A laser scanner rides on the shut lid of a laptop, and the lid isn't level: it rises toward the front by 17 mm in 210. The scanner must look out level, or its map is wrong. Design the piece between them.

From the scanner's vertical axis, its flat base measures 60 x 60 mm and has four M3 threads, 7.5 mm deep, at ±20 mm each way. It has a mass of 0.21 kg. Below, the lid is smooth and flat between two raised bands, whose inner edges are 51 mm to each side of the axis. A removable adhesive pad, 56 mm square and 0.8 mm thick, lies on the lid, and your part sits on it. Nothing may scratch the lid.

Indoor robot, gentle driving, 30 a year.

The slope is atan(17 / 210) = 4.6°. Left uncorrected, the beam would be 0.8 m too high at 10 m, so the foot is a wedge of that angle. I mill it from 6061 bar, with the blank tilted for the sloping face; that gives a true angle without tooling.

The outline matches the scanner's base, 60 mm square with 4 mm corners, and fits between the bands. Thickness is 5 mm in the middle, about 7.4 mm at the rear edge and 2.6 mm at the front.

Four 3.4 mm holes run square to the scanner's base. Their countersinks sink the screw heads 0.4 mm below the slope at the middle of each head and a little over 0.1 mm at its front edge, where the slope comes nearest, so the foot lies flat on its pad and no steel reaches the lid. At the front screws the wedge is 3.4 mm thick and the sunk head takes about 2.3 mm of it, so there is little to gain by going thinner. The rear screws need to be longer than the front ones.

The part in CadQuery (millimetres):

```python
"""Scanner foot. A wedge that levels the scan plane on the sloping lid; origin in its top face."""

from math import atan, degrees, radians, tan
import cadquery as cq

M3_CLEAR = 3.4
M3_HEAD_SUNK = 6.8
LAPTOP_L = 210
LAPTOP_THIN = 22
LAPTOP_THICK = 39
LID_SLOPE = degrees(atan((LAPTOP_THICK - LAPTOP_THIN) / LAPTOP_L))
SCANNER_W = 60
SCANNER_CORNER = 4
SCANNER_HOLES = 40
FOOT_T = 5
FOOT_SUNK = 0.4


def grid(size_x, size_y, x=0, y=0):
    """The four corners of a hole pattern."""
    return [(x + i * size_x / 2, y + j * size_y / 2) for j in (-1, 1) for i in (-1, 1)]


def foot_thickness(y):
    return FOOT_T - y * tan(radians(LID_SLOPE))


half = SCANNER_W / 2
foot = (
    cq.Workplane("YZ")
    .polyline([(-half, 0), (-half, -foot_thickness(-half)), (half, -foot_thickness(half)), (half, 0)])
    .close()
    .extrude(half, both=True)
    .edges("|Z")
    .fillet(SCANNER_CORNER)
)
for x, y in grid(SCANNER_HOLES, SCANNER_HOLES):
    underside = cq.Plane(origin=(x, y, FOOT_SUNK - 1 - foot_thickness(y)), xDir=(1, 0, 0), normal=(0, 0, -1))
    foot = (
        foot.copyWorkplane(cq.Workplane(underside))
        .pushPoints([(0, 0)])
        .cskHole(M3_CLEAR, M3_HEAD_SUNK + 2, 90, depth=2 * FOOT_T)
    )

result = foot
```
